At each end of a cable duct two door arms run from front to rear, one at the left and one at the right. They need a piece between them that keeps them square, as the door pins sit in their tips. Each arm is welded along the duct's side, which is 203 mm deep.

From the duct's centre line: the arms' backs are at ±100.1 mm, and each has a flat shelf reaching in to ±64.1. The piece lies on the shelves' outer side, toward the duct's end. There the arm is 16 mm deep down to a lip, which reaches in to ±88.1, and the piece has to drop in past both lips. Nothing may stand out beyond the lips.

Cables also leave through the duct's end, so block no more than 60 mm of its depth. A 60 N door can hang on one arm's tip, 278 mm from the middle. Two a duct, 3,000 a year.

A flat strip would do for length but not for stiffness, so this is a channel of 1.5 mm DC01, 50 mm wide with 14 mm flanges. Against bending out of its plane the section has about 1,700 mm⁴, where a flat strip of that width has 14. Against twist it gains little, about 80 mm⁴ to 56. A door on one arm's tip would twist it with 60 N x 278 mm = 16.7 N·m, which is too much for it alone; the arm's welds take that into the duct's side, as a couple of some 82 N over the 203 mm.

It is 170 mm long. That drops between the lips, which are 176.2 apart, and still laps each shelf by 20.9 mm for spot welds. The flanges point toward the duct's end and stay inside the arm's 16 mm. At 50 mm it is inside the 60 allowed, and the rest of the duct's end stays open.

For 3,000 plain pieces a die isn't worth its cost: the blank is laser cut and bent twice. The free corners are rounded to 3 mm, since cables pass them. It is powder coated with the frame.

CAD program (CadQuery, mm):

```python
"""End tie. Channel along x; its back is at z = 0."""

import cadquery as cq

T, R = 1.5, 1.5  # 16-gauge frame sheet, inside bend radius
CORNER = 3  # free corners of sheet
TIE_W, TIE_L, TIE_H = 50, 170, 14

inside = (
    cq.Workplane("XY", origin=(0, 0, T))
    .box(TIE_L, TIE_W - 2 * T, TIE_H, centered=(True, True, False))
    .edges("|X and <Z")
    .fillet(R)
)

tie = (
    cq.Workplane("XY")
    .box(TIE_L, TIE_W, TIE_H, centered=(True, True, False))
    .edges("|X and <Z")
    .fillet(R + T)
    .cut(inside)
    .edges("|Y and >Z")
    .fillet(CORNER)
)

result = tie
```
